A vision processor in a drone gives off 3 W and sits in a closed body, where still air would let it overheat. Please design its cooler.

Take the middle of the processor's top as datum. The processor is 30 × 30 mm and its top lies 3 mm above its board. Another board hangs 8.8 mm above the processor and must not be touched.

A small fan ahead of the processor moves air rearward, along x, to outlets behind it. The air is filtered by a mesh but can still bring fine dust. The part rides through constant propeller vibration, so it should be light. Yearly need: 20,000.

The air has one direction, so straight fins along x suit it, and a straight comb is an extrusion. I saw 40 mm lengths from a 44 mm wide bar of aluminium 6063-T6, which extrudes well in thin fins.

The height is 8 mm, which leaves 0.8 mm under the board above. Of this, 2 mm is base, to spread heat beyond the 30 mm processor, and 6 mm is fin.

Nine fins of 1.3 mm leave gaps of 4 mm, wide enough for a weak fan and some dust. Fins and base between them expose about 56 cm². At an assumed 20 W/m²K the rise is 3 / (0.0056 × 20) = 27 K. The bare processor top, 9 cm², would rise by some 170 K.

The underside is plain, so the part can be glued on with no holes through the board.

The model, in FreeCAD:

```python
"""Heat sink."""

import FreeCAD as App
import Part
from FreeCAD import Vector

SINK, SINK_BASE, SINK_FINS, SINK_FIN = (40, 44, 8), 2, 9, 1.3


def sink_section():
    pitch = (SINK[1] - SINK_FIN) / (SINK_FINS - 1)
    comb = []
    for k in range(SINK_FINS):
        y = SINK[1] / 2 - k * pitch
        comb += [(y, SINK_BASE), (y, SINK[2]), (y - SINK_FIN, SINK[2]), (y - SINK_FIN, SINK_BASE)]
    return [(-SINK[1] / 2, 0), (SINK[1] / 2, 0), *comb[1:-1]]


points = [Vector(-SINK[0] / 2, y, z) for y, z in sink_section()]
sink = Part.Face(Part.makePolygon(points + points[:1])).extrude(Vector(SINK[0], 0, 0))

result = sink
Part.show(result)
```
